We need the shaft of an outrunner motor that hangs under a drone's arm and turns a propeller at up to 4,600 rpm.

Zero is the motor's mounting face; minus is down. Two bearings of 8 × 16 × 5 lie at −6 to −1 and −18 to −13, with a spacer between their inner rings, which are 10.6 mm across. The shaft must slide into both. The rotor's bell has an 8.00 bore from −19.2 to −25 and must run true and never come off. Under it the propeller's hub, with an 8.1 bore, lies from −25 to −29 and needs centring.

The propeller pushes up with 44 N at most. At rest, rotor and propeller hang on the shaft. A shim 0.5 thick lies on the upper bearing for whatever holds them. Torque goes from bell to hub directly. Stay between −29 and +4. Rain gets in; 400 a year.

Since no torque passes through it, the shaft only has to locate, take thrust and resist rust. Stainless 303 turns well and does that.

The journal is 7.99 mm, so it slides into both bearings. Below it a shoulder of 10.4 mm, 1.2 long, fills the gap between the lower bearing and the bell. It stays under the inner ring's 10.6 and so never rubs on the outer one. Full thrust loads it with 44 / 34.7 mm² = 1.3 MPa.

The bell's seat is 8.04, a press fit of 0.04 in its bore. It runs on to −28, 3 mm past the bell, and centres the hub there.

At the top a groove of 7.6 × 0.9 takes a standard circlip. It starts at −0.5, right on the shim, and holds the rotor's weight at rest. The journal, shoulder and groove are cut in one chucking. The lower seat follows with the journal held in a collet, so that both run true. All ends have 0.4 mm lead-ins.

The part in FreeCAD (millimetres):

```python
"""Motor shaft."""

import FreeCAD as App
import Part
from FreeCAD import Vector

SHAFT_D = 8
UPPER_BEARING = -1
BASE_END = -18
SHAFT_TOP, SHAFT_END, SHOULDER_D, CLIP_GROOVE, CLIP_SLOT = 1.7, -28, 10.4, 7.6, 0.9  # circlip DIN 471 8 x 0.8
SHIM_T = 0.5
CLIP_Z = UPPER_BEARING + SHIM_T
BELL_FLOOR = -19.2

SHAFT_SEAT = SHAFT_D + 0.04
LEAD_IN = 0.4
JOURNAL_D = SHAFT_D - 0.01

r, tight = JOURNAL_D / 2, SHAFT_SEAT / 2
profile = [
    (0, SHAFT_TOP),
    (r - LEAD_IN, SHAFT_TOP),
    (r, SHAFT_TOP - LEAD_IN),
    (r, CLIP_Z + CLIP_SLOT),
    (CLIP_GROOVE / 2, CLIP_Z + CLIP_SLOT),
    (CLIP_GROOVE / 2, CLIP_Z),
    (r, CLIP_Z),
    (r, BASE_END),
    (SHOULDER_D / 2, BASE_END),
    (SHOULDER_D / 2, BELL_FLOOR),
    (tight, BELL_FLOOR),
    (tight, SHAFT_END + LEAD_IN),
    (tight - LEAD_IN, SHAFT_END),
    (0, SHAFT_END),
]
points = [Vector(radius, 0, station) for radius, station in profile]
face = Part.Face(Part.makePolygon(points + points[:1]))
shaft = face.revolve(Vector(0, 0, 0), Vector(0, 0, 1), 360)

result = shaft
Part.show(result)
```
